In a robot's wrist, a bevel gear passes its motion sideways to a train of spur gears in the cheek. Design the shaft between them. Each wrist has two, so 400 a year are needed.

Distances run outward along the shaft from the wrist's middle:
- The bevel gear has an 8 mm bore, a hub that ends at 36, and a 3 mm cross pin at 30.
- Two ball bearings, 12 × 21 × 5 mm, lie at 36 to 41 and 69 to 74. Both go on from the bevel's end.
- At 75.5 to 83.5 it drives a spur gear of module 1.25 with 60 teeth, 55 mm away.
- The gear room is 45 mm across and runs from 74 to 86.
- Worst torque 5.7 N m, about 7000 rpm, frequent reversals, semi-fluid grease.
- Play between the two gears adds to the play at the tool.

Play is the main concern, so gear and shaft are one piece: no key or screw can work loose between them. The 55 mm centre distance gives 28 teeth of module 1.25, with a tip diameter of 37.5 mm in the 45 mm room.

Tooth force is 5.7 / 0.0175 = 326 N. Over 8 mm of width, with a form factor of about 0.35, root bending is 326 / (8 × 1.25 × 0.35) = 93 MPa, modest for case-hardened 16MnCr5. The hard flanks are for the speed and the reversals.

A small collar at 74 stops the outer bearing. Both bearings are pressed on from the inner end, so the shaft is relieved by 0.05 mm a side between their seats, and the outer bearing slides freely over that stretch. Toward the bevel gear it steps down to 8 mm, with a reamed 3 mm hole for the pin. The bevel's hub then holds the inner bearing in place. Journals and tooth flanks are ground after hardening, the flanks to DIN quality 6: the teeth of each gear are thinned by only 0.03 mm for play, and hardening can warp them by as much.

CAD program (build123d, mm):

```python
"""Cross shaft."""

import math
from functools import cache
from typing import NamedTuple
from build123d import *

LEAD_IN = 0.5
REAM_STOCK = 0.3
REAM_ROOM = 1
BEARING_FIT = 0.01
PRESS_FIT = 0.02
PITCH = {3: 0.5, 4: 0.7, 5: 0.8, 6: 1, 8: 1.25, 10: 1.5, 12: 1.75, 16: 2, 20: 2.5}
TAP_DRILL = {3: 2.5, 4: 3.3, 5: 4.2, 6: 5, 8: 6.8, 10: 8.5, 12: 10.2, 16: 14, 20: 17.5}
BEARING = {6205: (25, 52, 15), 6701: (12, 18, 4), 6702: (15, 21, 4), 6706: (30, 37, 4), 6800: (10, 19, 5), 6801: (12, 21, 5),
           6806: (30, 42, 7), 6808: (40, 52, 7), 6811: (55, 72, 9), 6900: (10, 22, 6), 6907: (35, 55, 10)}
RELIEF = 0.05  # a side, between the bearing seats of a shaft
MID = (0, 0)


class Cut(NamedTuple):
    """Round cuts made from the side `way`, from one level along that axis to another. Spots are (y, z), (x, z) or (x, y).
    drill, tap, ream: holes; gauge: reamed to its floor; pocket: milled; seat: milled to H7, with a lead-in; spigot, neck: the ring from d out to `other`.
    groove: the same ring, for an O-ring. For a pocket or seat, `other` is the diameter that is open already."""
    kind: str
    way: str
    spots: tuple
    d: float
    start: float
    end: float
    other: float = 0


def sin(degrees):
    return math.sin(math.radians(degrees))


def cos(degrees):
    return math.cos(math.radians(degrees))


def journal_r(number):
    return (BEARING[number][0] + BEARING_FIT) / 2


def polar(radius, angle, centre=MID):
    return centre[0] + radius * cos(angle), centre[1] + radius * sin(angle)


MAIN_MODULE, ROOT_MODULE, WRIST_MODULE = 2, 1.5, 1.25
BACKLASH, MOTOR_BACKLASH = 0.025, 0.05  # of each gear, in modules; the motors' pinions and their wheels, which pilots centre, have more
CROSS_TEETH = 28
GEAR_FLOOR_Y = 74
SPUR_Y = (75.5, 83.5)
SLEEVE_Y = 36
BEVEL_PIN_Y = 30
BEVEL_BORE = 8
PLANES = {"X": Plane.YZ, "Y": Plane.XZ, "Z": Plane.XY}


def along(way):
    return Vector(*(float(way[-1] == axis) for axis in "XYZ")) * (-1 if way[0] == "-" else 1)


def point(way, level, spot=MID):
    return Vector({"X": (level, *spot), "Y": (spot[0], level, spot[1]), "Z": (*spot, level)}[way[-1]])


def on(way, level, spot=MID, spin=0):
    """The place of a round piece whose z axis points that way."""
    return Plane(point(way, level, spot), x_dir=(0, 1, 0) if way[-1] == "X" else (1, 0, 0), z_dir=along(way)).location * Rot(0, 0, spin)


def corners(points, closed=True):
    """For each pair of a point and its corner radius: where the line arrives, the middle of the arc, and where it leaves."""
    found = []
    for k, (here, radius) in enumerate(points):
        if not radius or not closed and k in (0, len(points) - 1):
            found.append((here, None, here))
            continue
        back, ahead = ((points[n % len(points)][0] - here).normalized() for n in (k - 1, k + 1))
        half = back.get_angle(ahead) / 2
        reach = radius * cos(half) / sin(half)
        found.append((here + back * reach, here + (back + ahead).normalized() * (radius / sin(half) - radius), here + ahead * reach))
    return found


def outline(points):
    """A sketch through (x, y) or (x, y, corner radius)."""
    found, edges = corners([(Vector(p[0], p[1]), p[2] if len(p) > 2 else 0) for p in points]), []
    for (arrive, middle, leave), (following, _, _) in zip(found, found[1:] + found[:1]):
        if middle is not None:
            edges.append(Edge.make_three_point_arc(arrive, middle, leave))
        if (following - leave).length > 1e-6:
            edges.append(Edge.make_line(leave, following))
    return upward(Face(Wire(edges)))


def upward(face):
    return face if face.normal_at().Z > 0 else -face


def disc(radius, centre=MID):
    return Face(Wire.make_circle(radius, Plane((*centre, 0))))


def prism(sketch, axis, start, end, draft=0):
    """The sketch extruded along an axis from one level to another, narrowing by the draft."""
    face, run = (PLANES[axis[-1]] * sketch).moved(Location(point(axis, start))), point(axis, end - start)
    if not draft:
        return Solid.extrude(face, run)
    face = face if face.normal_at().dot(run) > 0 else -face
    straight = Solid.extrude(face, run)
    return straight.draft([f for f in straight.faces() if abs(f.normal_at().dot(run.normalized())) < 1e-6], Plane(face.center(), z_dir=run), draft)


def turned(profile, axis="Z", spot=MID):
    """A profile of (radius, level) revolved about an axis."""
    return Solid.revolve(Plane.XZ * outline(profile), 360, Axis.Z).moved(on("+" + axis[-1], 0, spot))


def tools_of(cut):
    """What one Cut takes away."""
    inward, r = math.copysign(1, cut.end - cut.start), cut.d / 2
    if cut.kind == "tap":
        core, bottom = TAP_DRILL[cut.d] / 2, cut.end + inward * 3 * PITCH[cut.d]
        profile = [(0, cut.start), (r, cut.start), (r, cut.end), (core, cut.end), (core, bottom), (0, bottom)]
    elif cut.kind == "ream":
        core, bottom = r - REAM_STOCK / 2, cut.end + inward * REAM_ROOM
        profile = [(0, cut.start), (r, cut.start), (r, cut.end), (core, cut.end), (core, bottom), (0, bottom)]
    elif cut.kind == "seat":
        profile = [(0, cut.start), (r + LEAD_IN, cut.start), (r, cut.start + inward * LEAD_IN), (r, cut.end), (0, cut.end)]
    elif cut.kind == "spigot":
        profile = [(r - LEAD_IN, cut.start), (cut.other / 2, cut.start), (cut.other / 2, cut.end), (r, cut.end), (r, cut.start + inward * LEAD_IN)]
    elif cut.kind in ("neck", "groove"):
        profile = [(r, cut.start), (cut.other / 2, cut.start), (cut.other / 2, cut.end), (r, cut.end)]
    else:
        profile = [(0, cut.start), (r, cut.start), (r, cut.end), (0, cut.end)]
    return [turned(profile, cut.way, spot) for spot in cut.spots]


def remove(*solids):
    add(list(solids), mode=Mode.SUBTRACT)


def backlash_of(module):
    return MOTOR_BACKLASH if module in (MAIN_MODULE, ROOT_MODULE) else BACKLASH


def flank(teeth, radius, module, backlash=BACKLASH):
    """Half the angle that an involute tooth of 20 degrees takes at this radius."""
    involute = lambda angle: math.tan(angle) - angle
    base = module * teeth / 2 * cos(20)
    return math.degrees((math.pi / 2 - backlash) / teeth + involute(math.radians(20)) - involute(math.acos(min(base / radius, 1))))


@cache
def gear_sketch(module, teeth):
    """Spur teeth, the first on +x."""
    pitch_r, backlash = module * teeth / 2, backlash_of(module)
    root, tip = pitch_r - 1.25 * module, pitch_r + module
    low = max(pitch_r * cos(20), root + 0.35 * module)
    radii, step, edges = (low, (low + tip) / 2, tip), 360 / teeth, []
    foot = min(flank(teeth, low, module, backlash) + math.degrees(0.25 * module / root), 0.46 * step)
    for middle in (step * k for k in range(teeth)):
        rise, fall = ([polar(r, middle + side * flank(teeth, r, module, backlash)) for r in radii] for side in (-1, 1))
        edges += [Edge.make_line(polar(root, middle - foot), rise[0]), Edge.make_three_point_arc(*rise), Edge.make_line(rise[2], fall[2]),
                  Edge.make_three_point_arc(*fall[::-1]), Edge.make_line(fall[0], polar(root, middle + foot)),
                  Edge.make_line(polar(root, middle + foot), polar(root, middle + step - foot))]
    return upward(Face(Wire(edges)))


def tip_r(module, teeth):
    return module * (teeth + 2) / 2


def cut_teeth(module, teeth, start, end):
    """Hobs the gaps into the blank that is being built."""
    remove(prism(disc(tip_r(module, teeth) + 2).cut(gear_sketch(module, teeth)).faces()[0], "Z", start, end))


BEVEL_SEAT_R = (BEVEL_BORE + PRESS_FIT) / 2


def relieved(r, start, end):
    """The stretch between two bearing seats, over which a ring slides freely."""
    return [(r, start), (r - RELIEF, start), (r - RELIEF, end), (r, end)]


def pin_cut(level):
    return Cut("ream", "+X", ((0, level),), 3, 12, -12)


def pin_hole(level):
    return tools_of(pin_cut(level))[0]


BEVEL_SHAFT_END = 22


def cross_shaft_profile(teeth):
    r, tip, (low, high), c = journal_r(6801), tip_r(WRIST_MODULE, teeth), SPUR_Y, LEAD_IN
    return [(0, BEVEL_SHAFT_END), (BEVEL_SEAT_R - c, BEVEL_SHAFT_END), (BEVEL_SEAT_R, BEVEL_SHAFT_END + c), (BEVEL_SEAT_R, SLEEVE_Y), (r - c, SLEEVE_Y), (r, SLEEVE_Y + c),
            *relieved(r, SLEEVE_Y + 6, GEAR_FLOOR_Y - 6), (r, GEAR_FLOOR_Y), (r + 1.25, GEAR_FLOOR_Y), (r + 1.25, low), (tip, low), (tip, high), (0, high)]


teeth = CROSS_TEETH

with BuildPart() as part:
    add(turned(cross_shaft_profile(teeth)))
    cut_teeth(WRIST_MODULE, teeth, *SPUR_Y)
    remove(pin_hole(BEVEL_PIN_Y))

result = part.part
```
